Design the plate that closes the rear of a seven-motor pack's frame. It steadies seven circuit cards and carries the board behind them. It goes on after the motors, which already have their leads.

All from the central axis, first motor at 0°:
- A 16 mm column ends here, with an 8 mm spigot 1.3 mm long, an M4 thread in its centre and a 2 mm dowel at 6 mm radius, 0°.
- Seven motors, 13 mm across, on 17.5 mm radius, run on through the plate. They are held at their front ends. A 1.8 mm lead leaves each one's outer side.
- Midway between motors stand the cards: 1.6 mm thick, inner face at 23 mm, tab 10 mm wide and 2.6 mm long.
- Four M2.5 studs for the board's posts, on 20.5 mm radius at 25.7°, 128.6°, 231.4° and 334.3°.
- The cover's bore is 59 mm; leads pass between it and the plate.

A palm hitting the stop button puts 100 N on the four posts. Forty a year.

Little metal is left between seven 13 mm motors, so the first question is whether the plate can still carry the posts. With 13.5 mm openings the webs between motors are 1.7 mm wide at their narrowest. The posts aren't evenly spaced, so two of them take 30 N each, about 4.7 mm further out. In a 3 mm plate that is 140 / 2.53 = 55 MPa, well within 6061-T6.

From each opening a 4 mm notch runs out to the rim. The plate can then be slid over the motors with their leads in place.

A recess 8 mm across and 1.5 mm deep takes the column's spigot, the dowel sets the angle, and one M4 screw holds the plate. The cards' tabs stand in 1.9 mm slots with round ends. The posts screw into M2.5 threads just inside four of them.

The outside is 52 mm, which leaves 3.5 mm to the cover for the leads. The outline and all holes are milled.

The model, in build123d:

```python
"""Rear plate."""

import math
from build123d import *

AXES = 7
MOTOR_RING = 17.5
PLATE_T = 3
REAR_PLATE_D = 52
MOTOR_WAY_D = 13.5
LEAD_NOTCH = 4
SPIGOT_D = 8
DOWEL_D = 2
DOWEL_RING = 6
BOARD_T = 1.6
CARD_TAB_W = 10
CARD_SEAT = 23
CARD_PLAY = 0.15
POST_RING = 20.5
MOTOR_ANGLES = [360 * k / AXES for k in range(AXES)]
VALLEYS = [angle + 180 / AXES for angle in MOTOR_ANGLES]
SCREW_ANGLES = [VALLEYS[k] for k in (0, 2, 4, 6)]
CLEARANCE = {1.6: 1.8, 2: 2.2, 2.5: 2.7, 3: 3.4, 4: 4.5}  # ISO 273
UP = (Align.CENTER, Align.CENTER, Align.MIN)


def polar(radius, angle):
    return radius * math.cos(math.radians(angle)), radius * math.sin(math.radians(angle))


def bolt_circle(z, diameter, radius=0, angles=(0,)):
    """Circles across the plate, at height z."""
    with BuildSketch(Plane.XY.offset(z)) as sketch:
        with Locations(*[polar(radius, angle) for angle in angles]):
            Circle(diameter / 2)
    return sketch.sketch


def card_slots():
    with BuildSketch() as sketch:
        with PolarLocations(CARD_SEAT + BOARD_T / 2, AXES, VALLEYS[0]):
            SlotCenterToCenter(CARD_TAB_W, BOARD_T + 2 * CARD_PLAY, rotation=90)
    return sketch.sketch


with BuildPart() as part:
    Cylinder(REAR_PLATE_D / 2, PLATE_T, align=UP)
    with Locations((0, 0, PLATE_T)):
        CounterBoreHole(CLEARANCE[4] / 2, SPIGOT_D / 2, PLATE_T / 2)
    for holes in (bolt_circle(0, MOTOR_WAY_D, MOTOR_RING, MOTOR_ANGLES), bolt_circle(0, DOWEL_D, DOWEL_RING),
                  bolt_circle(0, 2.5, POST_RING, SCREW_ANGLES), card_slots()):
        extrude(holes, PLATE_T, mode=Mode.SUBTRACT)
    with PolarLocations(MOTOR_RING, AXES):  # notches that let the plate pass the motors' leads
        Box(MOTOR_WAY_D, LEAD_NOTCH, PLATE_T, align=(Align.MIN, Align.CENTER, Align.MIN), mode=Mode.SUBTRACT)

result = part.part
```
